A drone's battery hangs under its base plate in a rubber band, which holds it up but lets it slide. This part locates one end, and the craft also lands on it. Sizes in mm from the plate's underside, midway between the two fixing screws.
- Screws: M2×6 countersunk, 11 apart across the craft, heads 3.8 wide. The plate is 1.6 thick, and at least 2.5 of thread must stand above it.
- Battery: 17 wide, 12 high, its end 1.75 behind the screws. A 1.5 rubber pad lies above it and a 1.5 band below.
- Five leads leave the battery's end about 10 down, within 5 either side of the centre.
- The ground is 17 down; the band must not touch it.
- Landing: 8 N on one corner.
- Both ends of the battery need one: 600 a year, without a mould.

Floor, end wall and two side walls box in the battery's end, with 0.25 mm of play at each side and 0.6 mm at the end. Nylon powder printing makes this in one piece without a mould, and the same part turned round serves the other end.

The floor is 1.5 mm thick: enough to sink the screw heads, so that the pad lies flat over them, while 2.9 mm of thread stands above the plate.

Pad, battery and band end 16.5 mm down. The two outer corners run on to 17 mm as feet and keep the band 0.5 mm off the ground. Between them an arch lets the leads out. Each foot keeps about 4 mm² at its tip, so 8 N gives 2 MPa.

The walls are 1 mm thick. The sides grow longer toward the floor, where a sideways knock bends them most. A 0.3 mm chamfer leads the battery in.

The part in CadQuery (millimetres):

```python
"""Battery saddle. Boxes in one end of the battery, which lies toward +X; its two corners reach past the band as feet. z = 0 is the bottom plate's underside."""

import cadquery as cq

UNDER = 17  # underside of the bottom plate, over the feet
M2_CLEAR = 2.2
M2_SINK = 3.8
HOOK_X = -2.75
PIVOT_X = -30
CRADLE_SCREW_Y = 5.5
BATTERY_X = HOOK_X
BATTERY_L = 58
BATTERY_W = 17
SADDLE_T, SADDLE_WALL, SADDLE_REACH, SADDLE_RIB, SADDLE_FOOT, SADDLE_LEAD_IN, END_PLAY, SIDE_PLAY = 1.5, 1, 3.6, 4.5, 3, 0.3, 0.6, 0.25

end, side = BATTERY_X - BATTERY_L / 2 - END_PLAY - PIVOT_X, BATTERY_W / 2 + SIDE_PLAY
back, foot = end - SADDLE_WALL, side + SADDLE_WALL - SADDLE_FOOT

battery = cq.Workplane(origin=(end, 0, -SADDLE_T - UNDER)).box(BATTERY_L, 2 * side, UNDER, centered=(False, True, False))

# the leads leave through this arch
arch = (
    cq.Workplane("YZ")
    .polyline([(foot + 0.3, -UNDER - 2), (foot - 1.5, -SADDLE_RIB), (1.5 - foot, -SADDLE_RIB), (-foot - 0.3, -UNDER - 2)])
    .close()
    .extrude(back - 1)
    .edges("|X and >Z")
    .fillet(2)
)

saddle = (
    cq.Workplane("XZ")
    .polyline([(back, 0), (back, -UNDER), (back + SADDLE_FOOT, -UNDER), (SADDLE_REACH, -SADDLE_RIB), (SADDLE_REACH, 0)])
    .close()
    .extrude(side + SADDLE_WALL, both=True)
    .cut(battery)
    # inner edges of the mouth
    .edges(cq.selectors.BoxSelector((end - 0.1, -side - 0.1, -UNDER - 0.1), (end + SADDLE_FOOT, side + 0.1, -UNDER + 0.1)))
    .chamfer(SADDLE_LEAD_IN)
    .cut(arch)
    .copyWorkplane(cq.Workplane("YX", origin=(0, 0, -SADDLE_T)))
    .rarray(2 * CRADLE_SCREW_Y, 1, 2, 1)
    .cskHole(M2_CLEAR + 0.2, M2_SINK, 90, depth=SADDLE_T)
)

result = saddle
```
